- Top plate of a bracket that holds one end of a press wheel's axle. Two brackets hang under a crosshead.
- Datum: the wheel's middle plane and axle line, seen from above.
- The crosshead's underside is 350 mm along the axle and 152 mm across. On each side it has M12 threads 155 mm out and 48 mm to front and rear.
- The bracket's upright cheek, 31.75 mm thick and 140 mm wide, is welded below with its inner face 57 mm out. Two ribs brace it to 133 mm out.
- The wheel is 108 mm wide, and its top rises between the two brackets, above this part's underside.
- Each bracket is pushed up with 20 kN. The wheel also sees up to 7 kN sideways, 155 mm below the joint.
- 120 a year.

Pressing pushes the cheek straight up into the crosshead, so this plate is squeezed and its screws don't carry the 40 kN. The side force shifts the resultant by 7/40 x 155 = 27 mm, still between the two cheeks at 57 mm, so the joint stays closed under load.

The plate starts flush with the cheek's inner face. Any further in, it would meet the wheel, which has 3 mm there. Outward it runs to the crosshead's edge at 175 mm, which makes it 118 x 152 mm.

Two 13.5 mm holes stand beyond the ribs, where a key reaches the screws. S355 plate of 19 mm takes the weld to the thick cheek without much warping. It is plasma-cut, then drilled.

The model, in CadQuery:

```python
"""Hanger flange."""

import cadquery as cq

P19 = 19.05
CLEAR = {4: 4.5, 6: 6.6, 8: 9, 10: 11, 12: 13.5, 16: 17.5, 20: 22}  # ISO 273 clearance holes
FOOT_PLATE = (350, 152)
HANGER_X = 57
HANGER_SCREWS = (155, 48)

result = (
    cq.Workplane("XY")
    .moveTo((HANGER_X + FOOT_PLATE[0] / 2) / 2, 0)
    .rect(FOOT_PLATE[0] / 2 - HANGER_X, FOOT_PLATE[1])
    .pushPoints([(HANGER_SCREWS[0], y) for y in (-HANGER_SCREWS[1], HANGER_SCREWS[1])])
    .circle(CLEAR[12] / 2)
    .extrude(P19)
)
```
